- The iron core round the magnet rotor of a direct-driven, three-phase wind generator; 75 Hz at rated speed.
- Rotor: 12 magnets, 88.6 mm across, 34 long, 0.51 mWb a pole.
- Winding: 36 coils of 4 turns, each turn six strands of 0.85 mm wire, two coil sides to a slot. Slots are lined with 0.2 mm film and closed by a 0.5 mm wedge.
- Housing, of die-cast aluminium: a seat 136 mm across grips the rear 13.5 mm; the cover's bore round the front is 136.6.
- Four M6 screws run past it lengthwise on a 130 mm circle, at 45 degrees to the vertical. A 3 mm dowel on the same circle, 15 degrees clockwise from the top as seen from the front, sets its angle.
- Brush gear 87 mm wide must pass through its bore.
- Up to 18.5 N m of braking torque.
- 20,000 a year.

Alternating flux would heat solid iron, so the core is 68 sheets of M400-50A, 0.5 mm thick. A progressive die stamps them and locks them together at 12 points.

Thirty-six coils with two sides to a slot need 36 slots. The bore is 90 mm, which leaves an air gap of 0.7 and lets the brush gear through. The teeth are parallel, 3.8 mm wide, so their flux density stays even along their length. The slots widen outward to a round bottom. Each takes 48 wires, and copper fills about half of the lined area. Mouths of 2 mm let the strands in.

The screws pass through notches in the rim, 6.4 mm wide and each centred behind a tooth. They leave at least 5.1 mm of yoke: 0.255 mWb over 5.1 × 34 mm is 1.5 T, short of saturation.

The rim is ground to 136.08 mm for a press fit, and a narrower notch takes the dowel. The aluminium housing outgrows the core as it warms, and the 0.08 mm of grip is gone about 60 K above the temperature of assembly, so retaining compound for 175 °C also bonds the core into its seat.

The part in CadQuery (millimetres):

```python
"""Stator core. Z runs aft from its front face, and X points up."""

import math
import cadquery as cq

FIRST_SCREW = 45  # the cover's screws stand astride the centre lines
OVERRUN = 10  # how far a rim notch runs out past the screws' circle, and the length of the cut for a slot's mouth
STATOR_D = 136
STATOR_BORE = 90
STACK = 34
STATOR_PRESS = 0.08
DOWEL_ANGLE = 15
DOWEL_NOTCH_W = 3.3
SLOTS, SLOT_MOUTH, SLOT_FROM, SLOT_TO, TOOTH_W = 36, 2, 45.8, 58, 3.8
NOTCH_W = 6.4  # the cover screws pass through the stator's rim; a deeper notch would saturate the yoke and cog
LAMINATION, INTERLOCK = 0.5, (1.2, 4)  # the first sheet has windows for the next one's interlocks
STATOR_LOCKS = 12
STATOR_LOCK_PCD = 127
COVER_PCD = 130
COVER_SCREWS = 4


def slot_bottom(inset=0):
    """Centre and radius of a slot's round bottom."""
    centre = (SLOT_TO + TOOTH_W / 2) / (1 + math.sin(math.radians(180 / SLOTS)))
    return centre, SLOT_TO - centre - inset


def slot(inset, start):
    """A stator slot along X between parallel teeth, drawn in by inset."""
    half, (centre, radius) = math.radians(180 / SLOTS), slot_bottom(inset)
    near = start * math.tan(half) - (TOOTH_W / 2 + inset) / math.cos(half)
    x, y = centre - radius * math.sin(half), radius * math.cos(half)
    return (
        cq.Workplane("XY")
        .moveTo(x, y)
        .lineTo(start, near)
        .lineTo(start, -near)
        .lineTo(x, -y)
        .threePointArc((centre + radius, 0), (x, y))
        .close()
    )


outside = STATOR_D + STATOR_PRESS

shape = slot(0, SLOT_FROM).extrude(STACK).val()
slots = (
    cq.Workplane("XY")
    .polarArray(0, 0, 360, SLOTS)
    .eachpoint(lambda loc: shape.moved(loc))
)

result = (
    cq.Workplane("XY")
    .circle(outside / 2)
    .circle(STATOR_BORE / 2)
    .extrude(STACK)
    .cut(slots)
    .polarArray(STATOR_BORE / 2, 0, 360, SLOTS)
    .rect(OVERRUN, SLOT_MOUTH)
    .cutBlind(STACK)
    .polarArray((COVER_PCD + OVERRUN) / 2, FIRST_SCREW, 360, COVER_SCREWS)
    .slot2D(OVERRUN + NOTCH_W, NOTCH_W)
    .cutBlind(STACK)
    .polarArray((COVER_PCD + OVERRUN) / 2, DOWEL_ANGLE, 360, 1)
    .slot2D(OVERRUN + DOWEL_NOTCH_W, DOWEL_NOTCH_W)
    .cutBlind(STACK)
    .polarArray(STATOR_LOCK_PCD / 2, 0, 360, STATOR_LOCKS)
    .rect(*INTERLOCK)
    .cutBlind(LAMINATION)
)
```
